Between a robot's shoulder reducer and its servo motor goes one piece that centres the motor and closes the grease chamber. Datum: the reducer's flange face, positive toward the motor, mm.

- Reducer: flange 396 across, with a 316 bore that is free to 11 deep and an O-ring of 330 middle diameter in its face. Twenty-four M12 screws on a 375 circle pass this piece and the flange into the casting behind, whose 397 bore surrounds both up to +18.
- Motor: flange 200 square at +20, pilot 114.3 × 3.9, four M12 on a 215 circle, screws reaching 17 past its flange, O-ring of 136 middle diameter. Mass 34 kg, 250 long, overhung. Peak torque 92 N m.
- Input sleeve: 50 across, turns at 3,000 rpm, and needs a 50 × 72 × 8 shaft seal.

The chamber is filled with grease through this piece. 300 a year.

Everything that matters here is round and on one axis, so the plate is turned from a C45 ring, then drilled and tapped.

A spigot fits the reducer's 316 mm bore, and a 114.3 mm recess takes the motor's pilot. Both are turned true to each other, so the input gear runs centred. The rim is 20 mm thick, as the motor's place asks. Inside, the spigot adds its 10 mm. In that 30 mm the motor's M12 holes end about 4 mm short of the grease side, so they can't leak.

The seal sits in a 72 mm seat behind the motor's pilot, against a shoulder with a 60 mm hole. It can be changed once the motor is off. The motor's brake holds the robot's arm up, so the arm must be propped before the motor comes off. The motor's O-ring bears on the plain face outside the recess. A plugged M10 × 1 hole, 125 mm off the axis, lets grease in beside the motor.

The model, in OpenSCAD:

```openscad
// Motor plate. Closes the shoulder reducer, whose screws hold it too.
//
// Its axis is y. The reducer's flange face, the brief's datum, lies at y = 160, and the motor is toward +y.

$fn = 96;

eps = 0.5;

LEAD_IN = 0.8;
SNUG = 0.02;
PITCH = 1.75;  // M12
TAP_DRILL = 10.2;
CLEARANCE = 13.5;
DRILL_POINT = 140;
PLUG = 10;  // grease plugs to DIN 906
PLUG_PITCH = 1;
PLUG_LENGTH = 8;
PLUG_SINK = 1.5;
MOTOR_PILOT = 114.3;
MOTOR_PILOT_DEPTH = 4;
MOTOR_FLANGE = 18;
L_FLANGE = 396;
L_FLANGE_FACE = 160;
L_MOTOR_FACE = 180;
L_PLATE_FOOT = 150;
L_SEAL_AT = 164;
L_PLUG_AT = [0, 125];  // x, z
L_PLATE_PILOT = 316;
L_CASE_CIRCLE = 375;
L_CASE_SCREWS = 24;
L_MOTOR_CIRCLE = 215;  // of the four flange screws
L_MOTOR_SCREWS = 4;
L_MOTOR_SCREW = [12, 35];  // thread, length
INPUT_SEAL = 72;
INPUT_HOLE = 60;

floor_at = L_MOTOR_FACE - MOTOR_PILOT_DEPTH;
spigot = L_PLATE_PILOT - SNUG;

module ring(circle, count, first = 0) {
    for (k = [0 : count - 1])
        rotate([0, 0, first + 360 * k / count])
            translate([circle / 2, 0, 0])
                children();
}

// The turned plate, its axis along z.
module blank() {
    hole = INPUT_HOLE / 2;
    foot = spigot / 2;
    rim = L_FLANGE / 2;
    pilot = MOTOR_PILOT / 2;
    seal = INPUT_SEAL / 2;
    rotate_extrude($fn = 360)
        polygon([
            [hole, L_PLATE_FOOT + 0.5],
            [hole + 0.5, L_PLATE_FOOT],
            [foot - LEAD_IN, L_PLATE_FOOT],
            [foot, L_PLATE_FOOT + LEAD_IN],
            [foot, L_FLANGE_FACE],
            [rim - LEAD_IN, L_FLANGE_FACE],
            [rim, L_FLANGE_FACE + LEAD_IN],
            [rim, L_MOTOR_FACE - 1],
            [rim - 1, L_MOTOR_FACE],
            [pilot + LEAD_IN, L_MOTOR_FACE],
            [pilot, L_MOTOR_FACE - LEAD_IN],
            [pilot, floor_at],
            [seal + LEAD_IN, floor_at],
            [seal, floor_at - LEAD_IN],
            [seal, L_SEAL_AT],
            [hole, L_SEAL_AT]
        ]);
}

// Blind tapped hole, down from z = 0: the thread, two pitches of core hole and the drill's point.
module threaded(m, depth) {
    core = TAP_DRILL / 2;
    end = depth + 2 * PITCH;
    tip = end + core / tan(DRILL_POINT / 2);
    rotate_extrude()
        polygon([[0, eps], [m / 2, eps], [m / 2, -depth], [core, -depth], [core, -end], [0, -tip]]);
}

// A grease hole, down from z = 0, tapped for its plug.
module plug_hole(depth) {
    thread = PLUG_SINK + PLUG_LENGTH + 3 * PLUG_PITCH;
    core = PLUG - PLUG_PITCH;
    translate([0, 0, -thread])
        cylinder(d = PLUG, h = thread + 3);
    translate([0, 0, -depth])
        cylinder(d = core, h = depth);
}

rotate([-90, 0, 0])
    difference() {
        blank();

        // Through holes for the case screws
        ring(L_CASE_CIRCLE, L_CASE_SCREWS, 7.5)
            translate([0, 0, L_FLANGE_FACE - eps])
                cylinder(d = CLEARANCE, h = L_MOTOR_FACE - L_FLANGE_FACE + 2 * eps);

        // Tapped holes for the motor screws
        ring(L_MOTOR_CIRCLE, L_MOTOR_SCREWS, 45)
            translate([0, 0, L_MOTOR_FACE])
                threaded(L_MOTOR_SCREW[0], L_MOTOR_SCREW[1] - MOTOR_FLANGE + 2 * PITCH);

        translate([L_PLUG_AT[0], -L_PLUG_AT[1], L_MOTOR_FACE])
            plug_hole(L_MOTOR_FACE - L_PLATE_FOOT + 1);
    }
```
